Please draw the tie between the locker's legs. The legs are upright steel tubes, 25 mm across, with their axes 374 mm apart. Heights are those while the robot carries the locker. One tie goes between the front pair, 122 mm above the floor, and two between the rear pair, at 122 and 212. All three should be the same piece, welded in place.

The ties keep the feet from spreading while the locker is pushed about on its castors. They are also among the first things to touch if the robot runs into a corner with the locker on. Its four wheels can then push with 380 N, at worst against the middle of one tie.

The robot's sonars look out between the two heights, from 135 to 149, and that gap must stay open. Yearly need: 600.

A straight round tube is the simplest tie between two round legs. I take S235, 25 × 1.5 mm: at 122 mm its top is at 134.5, just below the sonars' view, and the upper one begins at 199.5.

Pressed at its middle with 380 N, and counted as merely resting on the legs, it sees 380 × 349 / 4 = 33 N m. On 614 mm³ that is 54 MPa, against 235 at yield, so the wheels' steady push leaves no bend.

A bump at speed can. The tie yields at 235 × 614 × 4 / 349 = 1650 N, when it has given 0.9 mm, and has then taken up 1650 × 0.9 / 2 = 0.7 J. Robot and empty locker, 85 kg at 1.2 m/s, bring 61 J. So the lidars must stop the robot short of the ties, not just of its own bumpers, and after such a bump ties and legs are checked for bends and cracked welds before the locker is used again.

It is sawn to 362 mm, and each end is then cut with a hole saw to 25.4 mm across. The saddles fit round the legs with 0.2 mm of gap, which also sets the legs' distance in the welding jig. The tube stops 6 mm short of each leg's axis, which leaves the saddles' tips blunt.

Both ends are alike, so it cannot be fitted the wrong way round.

The model, in CadQuery:

```python
"""Cross rail. The origin is at its middle, not on the floor; x runs from leg to leg, z up."""

import cadquery as cq

TUBE = 25
TUBE_WALL = 1.5
LEG_X = 187

COPE_BACK = 6  # a coped end stops this far short of the other tube's axis
COPE_D = TUBE + 0.4
span = 2 * LEG_X

rail = (
    cq.Workplane("YZ", origin=(COPE_BACK - span / 2, 0, 0))
    .circle(TUBE / 2)
    .circle(TUBE / 2 - TUBE_WALL)
    .extrude(span - 2 * COPE_BACK)
)

cope = (
    cq.Workplane("XY", origin=(0, 0, -TUBE))
    .pushPoints([(span / 2, 0), (-span / 2, 0)])
    .circle(COPE_D / 2)
    .extrude(2 * TUBE)
)

result = rail.cut(cope)
```
